A camera module of about 0.4 kg hangs under an aircraft's deck and must snap in and come out by pressing a button on each side, with no tools; each catch takes half of a 4 g pull, 8 N. Measured from the aircraft's middle plane and down from the deck's underside, the module's curved inner wall lies about 65 mm out at 44 mm down, 71 mm at 30 mm and 74 mm at 9 mm, with a button window 20.8 mm wide between 30.4 and 8.6 mm down. The deck is 1.5 mm thick with a slot from 63.1 to 68.1 mm out and 23.5 mm long, above which there is room up to 8 mm over its underside and out to 70.5 mm; the button must not be pressed by the hand that throws the aircraft, and 2,000 catches are used a year.

Foot, button, spring and barb are one strip of PA6, 2 mm thick and 20 mm wide. It is moulded on its side profile and parted at mid-width.

The foot follows the wall's curve and is bonded below the window. At the foot's top the strip steps in to 68 mm, in a corner rounded to 1 mm, and goes straight up behind the window and through the deck's slot. The foot thickens upward from 2 to 4.9 mm to bridge this step; if its face sinks a little in the mould, glue fills the hollow.

Mid-button so lies about 6 mm below the module's outside: the hand that throws the aircraft lies over it, and only a fingertip put into the window presses it. Sunk by just the wall's thickness, 1 mm, the button could be pressed by that hand: a fingertip fits the window, and 0.5 mm of press at mid-button, with about 15 N once the nylon is moist, frees the barb.

The barb stands out 2 mm and catches 1.9 mm of deck. To free it, the strip bends 1.9 mm over about 32 mm. Pressed at mid-button, 11 mm above the foot, that strains it 3 x 2 x 1.9 / (11 x 85) = 1.2%, which nylon stands. The slot leaves 2.9 mm for this movement.

The barb's underside slopes 10°. As it springs outward it draws the module up by about 0.3 mm and takes out the rattle. The slope is too flat to slide off the deck, since nylon's friction is about 0.2 or more and tan 10° is 0.18. The 8 N pull at the slot's edge, 1.1 mm outside the strip's middle, bends the moist strip (1,000 N/mm²) inward by 8 x 1.1 x 32² / (2 x 1,000 x 13.3) = 0.3 mm, and 1.6 mm of the catch remains.

CAD program (CadQuery, mm):

```python
"""Camera latch. x points outward from the aircraft's middle plane and z up; the deck's underside lies at z = 76. Its foot is bonded inside the shell, its button lies about 6 mm deep in the window, clear of the thrower's hand, and its barb catches on the deck."""

import math
import cadquery as cq

GLUE = 0.1  # bond line
THRUST_Z = 90  # the propeller's axis, and the body's widest line
BODY = [  # x (aft from the aircraft's nose, in this table and its three functions), half width, bottom, top, fullness above, fullness below
    (36, 23, 67, 113, 2.0, 2.0), (55, 35, 50, 126, 2.1, 2.1), (90, 50, 34, 138, 2.3, 2.3), (140, 64, 22, 148, 2.5, 2.5),
    (200, 74, 12, 158, 2.6, 2.7), (280, 76, 10, 166, 2.6, 3.1), (390, 75, 10, 168, 2.6, 3.4), (520, 67, 10, 160, 2.6, 3.3),
    (650, 55, 14, 146, 2.5, 2.9), (800, 43, 30, 132, 2.5, 2.7), (950, 32, 50, 121, 2.5, 2.5), (1060, 23, 66, 113, 2.4, 2.4),
    (1078, 19, 71, 110, 2.3, 2.3), (1088, 13, 77, 104, 2.2, 2.2), (1092, 6, 84, 96, 2.0, 2.0)]
LATCH_T = 2
LATCH_NOSE = 4.5
PLATE_T = 1.5
DECK_Z = 76
CAMERA_WALL = 1
BUTTON_X = 362
BUTTON_W = 20
FOOT_TO = 45.5  # just below the window; here the strip steps in, so that the thrower's hand can't press the button
BUTTON_FOOT, TONGUE_Y, CAMERA_BARB, BARB_RAMP = 32, 68, 2, 10  # the barb's underside slopes, to draw the shell up against the deck


def between(rows, x):
    """The row at x, on smooth curves through the given rows that never overshoot them."""
    steps = [b[0] - a[0] for a, b in zip(rows, rows[1:])]
    rates = [[(v - u) / h for u, v in zip(a, b)] for a, b, h in zip(rows, rows[1:], steps)]
    slopes = [rates[0], *([2 * p * q / (p + q) if p * q > 0 else 0 for p, q in zip(a, b)] for a, b in zip(rates, rates[1:])), rates[-1]]
    k = max(0, min(sum(r[0] <= x for r in rows), len(steps)) - 1)
    h, t = steps[k], (x - rows[k][0]) / steps[k]
    return [(1 + 2 * t) * (1 - t) ** 2 * a + t * (1 - t) ** 2 * h * p + t * t * (3 - 2 * t) * b + t * t * (t - 1) * h * q
            for a, b, p, q in zip(rows[k], rows[k + 1], slopes[k], slopes[k + 1])]


def body_row(x, inset=0):
    """The body's section at x, a wall of inset further in."""
    row, ahead = between(BODY, x), between(BODY, x - 0.1)
    for k, way in ((1, -1), (2, 1), (3, -1)):
        row[k] += way * inset * min(math.hypot(1, (row[k] - ahead[k]) / 0.1), 1.4)
    return row


def belly_half_width(x, z, inset=0):
    _, wide, low, _, _, n = body_row(x, inset)
    return wide * (1 - ((THRUST_Z - z) / (THRUST_Z - low)) ** n) ** (1 / n)


DECK_TOP = DECK_Z + PLATE_T

wall = lambda z: belly_half_width(BUTTON_X, z, CAMERA_WALL) - GLUE
levels = [BUTTON_FOOT + (FOOT_TO - BUTTON_FOOT) * k / 7 for k in range(8)]
t, tip, top = LATCH_T, DECK_TOP + CAMERA_BARB * math.tan(math.radians(BARB_RAMP)), DECK_TOP + LATCH_NOSE + 1

# A side profile, parted at y = 0 and drafted both ways
result = (
    cq.Workplane("XZ")
    .polyline([(wall(z), z) for z in levels])
    .lineTo(TONGUE_Y + t / 2, FOOT_TO)
    .tangentArcPoint((TONGUE_Y, FOOT_TO + t / 2), relative=False)
    .lineTo(TONGUE_Y, DECK_TOP)
    .lineTo(TONGUE_Y + CAMERA_BARB, tip)
    .lineTo(TONGUE_Y + CAMERA_BARB, tip + 0.7)
    .lineTo(TONGUE_Y - 0.4, top)
    .lineTo(TONGUE_Y - t, top)
    .lineTo(TONGUE_Y - t, FOOT_TO)
    .polyline([(wall(z) - t, z) for z in levels[::-1] if wall(z) < TONGUE_Y], includeCurrent=True)
    .close()
    .extrude(BUTTON_W / 2, taper=0.55)
    .mirror("XZ", union=True)
)
```
